Front end of a 1.5 kW servo motor: it carries the motor on the machine and holds the front bearing. Datum: mounting face z = 0, plus toward the machine.

- Machine: 130 mm square flange, pilot 110 h7 to z = 3, four M8 on a 145 mm circle at 45°, 13 mm heads behind.
- Housing: starts at z = -15.5, bore 120 mm, 129 mm square, corners recessed outside an 84 mm square. Joint sealed to IP65.
- Four M5 bolts from behind, 133 mm circle, at 60° + 90° steps; tips at z = -2.6.
- Bearing 72 x 19, front at z = -6; its snap ring, 78.6 mm, spans z = -19.8 to -21.5.
- A keeper clamps that ring from behind: four M3 on 89 mm at 45°, two 3 mm dowels on 86 mm at 90° and 270°. The screws enter from the front, with sealing washers under their heads, and thread into the keeper.
- Shaft seal 45 x 7, front at z = 3.
- Bearing load: 1,630 N radial, 580 N axial.
- Coils start at z = -26.
- 20,000 a year.

At 20,000 a year the shape can come from a die, so this is an A380 die-casting with 0.5 mm of stock on the turned faces. One chucking turns spigot, seam and bearing seat; the other turns mounting face, pilot and seal seat.

The bearing sits in an 82 mm hub, which leaves 5 mm of wall round it. A 3.5 mm web and eight ribs carry its load out to the flange. The hub ends at z = -21, so the snap ring stands 0.5 mm proud and the keeper clamps the ring, not the hub. An 80 mm recess leaves 0.5 mm in front of the snap ring, so the bearing seats on its shoulder.

The spigot is 5 mm long with an O-ring groove whose floor lies 1.15 mm from the housing's bore, which squeezes a 1.5 mm cord by 23%. The M5 threads engage over 12.9 mm, 2.6 diameters, as aluminium needs. Corners behind the 12 mm flange are cut back for the M8 heads, and pockets in the mounting face core out the thick metal.

The model, in build123d:

```python
"""Front bracket."""

import functools
import math
from build123d import *

FLANGE = 130
STOCK = 0.5  # on cast faces that are machined
LEAD_IN = 0.5
SPIGOT_PLAY = 0.08
PIN_TIGHT = 0.02  # of dowels in their reamed holes
CLEARANCE = {3: 3.4, 5: 5.5}
DRILL_POINT = 140
FLANGE_CORNER_D, FLANGE_T, FLANGE_EDGE_R = 165, 12, 3
FRONT_SEAM, NECK_BEVEL, CORNER_BACK_R = -15.5, 2, 1
MOUNT_PCD, MOUNT_HOLE = 145, 9  # 4 x M8
PILOT_D, PILOT_H, PILOT_INSIDE = 110, 3, 103  # pilot 110 h7
WEB_FRONT, WEB_BACK = -1.5, -5
SEAL_D, SEAL_W, SEAL_BOSS_D, SEAL_STOP_D = 45, 7, 53, 42  # shaft seal 30 x 45 x 7
FRONT_BEARING = (30, 72, 19)  # 6306 NR
SNAP_RING_T = 1.7
SNAP_RING_SUNK = 3.5
SNAP_ROOM_D, SNAP_ROOM_GAP = 80, 0.5  # the hub's recess clears the snap ring, so that the outer ring seats on its shoulder
FRONT_BEARING_AT, FRONT_HUB_D, FRONT_SHOULDER_D = -6, 82, 65
COLLAR_AT = FRONT_BEARING_AT - FRONT_BEARING[2]
KEEPER_AT = COLLAR_AT + SNAP_RING_SUNK
SNAP_ROOM_AT = KEEPER_AT + SNAP_RING_T + SNAP_ROOM_GAP
KEEPER_NIP = 0.5  # the snap ring stands proud of its hub, so that the keeper clamps the outer ring by it
KEEPER_PCD = 89
KEEPER_BOSS_D = 9
KEEPER_PIN_PCD = 86
KEEPER_PIN_D = 3
KEEPER_PIN_SUNK = 5
KEEPER_PIN_BOSS_D = 7.5
RIB_T, FRONT_RIB_END = 3, -13
FRONT_ROOM_D, FRONT_LEDGE = 109, -15
POCKET_FROM_D, POCKET_WALL, MOUNT_BOSS_D, BOLT_BOSS_D = 115, 3, 18, 10  # pockets in the mounting face
SPIGOT_L, SPIGOT_WALL = 5, 3
GLAND_W = 2
GLAND_DEPTH = 1.15
GLAND_AT = 1.3
BODY_SHOULDER = 84
RECESS_R = 12
BOLT_PCD = 133
BOLT_ANGLE = 60
STATOR_D = 120
ABOVE = (Align.CENTER, Align.CENTER, Align.MIN)
BELOW = (Align.CENTER, Align.CENTER, Align.MAX)


def tan(degrees):
    return math.tan(math.radians(degrees))


def polar(radius, degrees):
    return radius * math.cos(math.radians(degrees)), radius * math.sin(math.radians(degrees))


def circle_of(pcd, count, first=0):
    return [polar(pcd / 2, first + 360 * k / count) for k in range(count)]


def repeated(corners, count, first=0):
    """The corners (x, y, radius) of one sector, repeated round the axis."""
    turns = [polar(1, first + 360 * k / count) for k in range(count)]
    return [(x * c - y * s, x * s + y * c, r) for c, s in turns for x, y, r in corners]


def outline(corners, plane=Plane.XY):
    """A sketch through corners (x, y) or (x, y, radius)."""
    with BuildSketch(plane) as sketch:
        with BuildLine():
            Polyline(*[c[:2] for c in corners], close=True)
        make_face()
        for radius in sorted({c[2] for c in corners if len(c) > 2} - {0}):
            places = [c[:2] for c in corners if c[2:] == (radius,)]
            fillet([v for v in sketch.vertices() if any(math.dist((v.X, v.Y), p) < 1e-5 for p in places)], radius)
    return sketch.sketch


def section(corners):
    """A half section (r, z) for a revolve about z."""
    return outline(corners, Plane.XZ)


def blind_hole(size, depth, core, drilled):
    """From z = 0 down: tapped or reamed to its size and depth, and drilled further."""
    with BuildPart() as hole:
        revolve(section([(0, 0), (size / 2, 0), (size / 2, -depth), (core / 2, -depth), (core / 2, -drilled), (0, -drilled - core / 2 / tan(DRILL_POINT / 2))]), Axis.Z)
    return hole.part


BOLTS = circle_of(BOLT_PCD, 4, BOLT_ANGLE)
MOUNTS = circle_of(MOUNT_PCD, 4, 45)
KEEPER_SCREWS = circle_of(KEEPER_PCD, 4, 45)
KEEPER_PINS = circle_of(KEEPER_PIN_PCD, 2, 90)


def spigot_corners(d, seam, way):
    """A spigot with its O-ring groove, from its root on the seam to its chamfered end."""
    r = (d - SPIGOT_PLAY) / 2
    steps = [(r, 0), (r, GLAND_AT), (d / 2 - GLAND_DEPTH, GLAND_AT), (d / 2 - GLAND_DEPTH, GLAND_AT + GLAND_W), (r, GLAND_AT + GLAND_W), (r, SPIGOT_L - LEAD_IN), (r - LEAD_IN, SPIGOT_L)]
    return [(x, seam + way * z) for x, z in steps]


def flange_outline():
    with BuildSketch(Plane.XY.offset(STOCK)) as face:
        Rectangle(FLANGE, FLANGE)
        Circle(FLANGE_CORNER_D / 2, mode=Mode.INTERSECT)
        fillet(face.vertices(), FLANGE_EDGE_R)
    return face.sketch


def on_flange_rim(edge):
    x, y, _ = edge.center()
    return max(abs(x), abs(y)) > FLANGE / 2 - 1 or math.hypot(x, y) > FLANGE_CORNER_D / 2 - 1


@functools.cache
def face_pockets():
    """Eight pockets core out the flange: deep ones along the flats, shallow ones round the mounting holes."""
    with BuildSketch(Plane.XY.offset(STOCK)) as plan:
        Rectangle(FLANGE - 2 * POCKET_WALL, FLANGE - 2 * POCKET_WALL)
        Circle(FLANGE_CORNER_D / 2 - POCKET_WALL, mode=Mode.INTERSECT)
        Circle(POCKET_FROM_D / 2, mode=Mode.SUBTRACT)
        with PolarLocations(MOUNT_PCD / 2 + MOUNT_BOSS_D / 2, 4, 45):
            SlotCenterToCenter(MOUNT_BOSS_D, MOUNT_BOSS_D, mode=Mode.SUBTRACT)
        for first in (BOLT_ANGLE, 90 - BOLT_ANGLE):
            with PolarLocations(BOLT_PCD / 2, 4, first):
                Rectangle(2 * MOUNT_BOSS_D, RIB_T, mode=Mode.SUBTRACT)
        with PolarLocations(BOLT_PCD / 2 + BOLT_BOSS_D / 2, 4, BOLT_ANGLE):
            SlotCenterToCenter(BOLT_BOSS_D, BOLT_BOSS_D, mode=Mode.SUBTRACT)
        fillet(plan.vertices(), 1.2)
    with BuildPart() as pockets:
        for face in plan.sketch.faces():
            in_corner = min(abs(face.center().X), abs(face.center().Y)) > BODY_SHOULDER / 4
            extrude(face, amount=STOCK + (FLANGE_T if in_corner else -FRONT_SEAM) - POCKET_WALL, dir=(0, 0, -1), taper=3)
    return pockets.part


@functools.cache
def front_casting():
    seam, top, hub_end = FRONT_SEAM - STOCK, PILOT_H + STOCK, KEEPER_AT + KEEPER_NIP - STOCK
    spigot, spigot_end = STATOR_D / 2 + STOCK, FRONT_SEAM - SPIGOT_L - STOCK
    room, seat, seal = STATOR_D / 2 - SPIGOT_WALL, FRONT_BEARING[1] / 2 - STOCK, SEAL_D / 2 - STOCK
    recess, floor = SNAP_ROOM_D / 2 - STOCK, SNAP_ROOM_AT - STOCK
    with BuildPart() as casting:
        extrude(flange_outline(), amount=seam - STOCK, taper=1)
        # the corners are set back for the heads of the mounting screws
        inner, far = BODY_SHOULDER / 2, FLANGE
        for corners in [repeated([(inner, inner, RECESS_R), (far, inner, 0), (far, far, 0), (inner, far, 0)], 1, 90 * k) for k in range(4)]:
            extrude(outline(corners, Plane.XY.offset(-FLANGE_T)), amount=seam + FLANGE_T - 1, taper=-4, mode=Mode.SUBTRACT)
        chamfer(casting.edges().filter_by(on_flange_rim).filter_by_position(Axis.Z, seam + 1, -FLANGE_T - 1), NECK_BEVEL)
        fillet(casting.edges().filter_by(on_flange_rim).filter_by_position(Axis.Z, -FLANGE_T - 0.1, -FLANGE_T + 0.1), CORNER_BACK_R)
        Cylinder(STATOR_D / 2 - 1, FLANGE, mode=Mode.SUBTRACT)
        # seal boss, web, pilot ring, spigot and bearing hub
        revolve(section([
            (SEAL_STOP_D / 2 - STOCK, WEB_BACK), (SEAL_STOP_D / 2 - STOCK + 0.1, PILOT_H - SEAL_W + STOCK), (seal - 0.3, PILOT_H - SEAL_W + STOCK), (seal, top),
            (SEAL_BOSS_D / 2, top), (SEAL_BOSS_D / 2 + 0.4, WEB_FRONT, 1.5), (PILOT_INSIDE / 2 - 0.4, WEB_FRONT, 1.5), (PILOT_INSIDE / 2, top),
            (PILOT_D / 2 + STOCK - 0.1, top), (PILOT_D / 2 + STOCK + 0.1, STOCK), (spigot + 0.1, STOCK), (spigot + 0.1, seam), (spigot - 0.1, spigot_end),
            (room, spigot_end), (room - 0.4, FRONT_LEDGE, 1), (FRONT_ROOM_D / 2, FRONT_LEDGE, 1), (FRONT_ROOM_D / 2 - 0.5, WEB_BACK, 1.5), (FRONT_HUB_D / 2 + 0.6, WEB_BACK, 1.5), (FRONT_HUB_D / 2, hub_end),
            (recess + 0.1, hub_end), (recess - 0.1, floor),
            (seat + 0.2, floor), (seat - 0.4, FRONT_BEARING_AT - STOCK), (FRONT_SHOULDER_D / 2 - STOCK, FRONT_BEARING_AT - STOCK), (FRONT_SHOULDER_D / 2 - STOCK - 0.2, WEB_BACK)]), Axis.Z)
        with BuildSketch(Plane.XY.offset(WEB_BACK)):
            with PolarLocations((FRONT_HUB_D + FRONT_ROOM_D) / 4, 8):
                Rectangle((FRONT_ROOM_D - FRONT_HUB_D) / 2 + 3, RIB_T + 0.5)
        extrude(amount=FRONT_RIB_END - WEB_BACK, taper=3)
        with Locations(*[(x, y, WEB_BACK) for x, y in KEEPER_SCREWS]):
            Cone(KEEPER_BOSS_D / 2 - 0.3, KEEPER_BOSS_D / 2 + 0.3, WEB_BACK - hub_end, align=BELOW)
        with Locations(*[(x, y, WEB_BACK) for x, y in KEEPER_PINS]):
            Cone(KEEPER_PIN_BOSS_D / 2 - 0.3, KEEPER_PIN_BOSS_D / 2 + 0.3, WEB_BACK - hub_end, align=BELOW)
        # cored holes
        with Locations(*[(x, y, WEB_FRONT) for x, y in KEEPER_SCREWS]):
            Cone(2.1, 1.4, WEB_FRONT - hub_end, align=BELOW, mode=Mode.SUBTRACT)
        with Locations(*[(x, y, STOCK) for x, y in MOUNTS]):
            Cone(MOUNT_HOLE / 2 - 0.9, MOUNT_HOLE / 2 - 0.3, FLANGE_T + STOCK, align=BELOW, mode=Mode.SUBTRACT)
        with Locations(*[(x, y, seam) for x, y in BOLTS]):
            Cone(1.95, 1.3, STOCK - seam, align=ABOVE, mode=Mode.SUBTRACT)
        add(face_pockets(), mode=Mode.SUBTRACT)
    return casting.part


hub_end, seat, seal = KEEPER_AT + KEEPER_NIP, FRONT_BEARING[1] / 2, SEAL_D / 2
pilot, far = (PILOT_D - 0.02) / 2, FLANGE_CORNER_D
with BuildPart() as bracket:
    add(front_casting())
    # turned in two chuckings: spigot, seam, bearing seat; then mounting face, pilot, seal seat
    revolve(section([
        (0, -far), (far, -far), (far, FRONT_SEAM), *spigot_corners(STATOR_D, FRONT_SEAM, -1), (PILOT_INSIDE / 2, FRONT_SEAM - SPIGOT_L), (PILOT_INSIDE / 2, hub_end),
        (SNAP_ROOM_D / 2, hub_end), (SNAP_ROOM_D / 2, SNAP_ROOM_AT),
        (seat + LEAD_IN, SNAP_ROOM_AT), (seat, SNAP_ROOM_AT + LEAD_IN), (seat, FRONT_BEARING_AT), (FRONT_SHOULDER_D / 2, FRONT_BEARING_AT), (FRONT_SHOULDER_D / 2, WEB_BACK),
        (SEAL_STOP_D / 2, WEB_BACK), (SEAL_STOP_D / 2, PILOT_H - SEAL_W), (seal, PILOT_H - SEAL_W), (seal, PILOT_H - 1), (seal + 0.4, PILOT_H),
        (pilot - LEAD_IN, PILOT_H), (pilot, PILOT_H - LEAD_IN), (pilot, 0), (far, 0), (far, far), (0, far)]), Axis.Z, mode=Mode.SUBTRACT)
    with Locations(*MOUNTS):
        Hole(MOUNT_HOLE / 2)
    with Locations(*KEEPER_SCREWS):
        Hole(CLEARANCE[3] / 2)
    with Locations(*BOLTS):
        Hole(5 / 2)
    with Locations(*[Location((x, y, hub_end), (180, 0, 0)) for x, y in KEEPER_PINS]):
        add(blind_hole(KEEPER_PIN_D - PIN_TIGHT, KEEPER_PIN_SUNK, KEEPER_PIN_D - 0.2, KEEPER_PIN_SUNK + 1), mode=Mode.SUBTRACT)

result = bracket.part
```
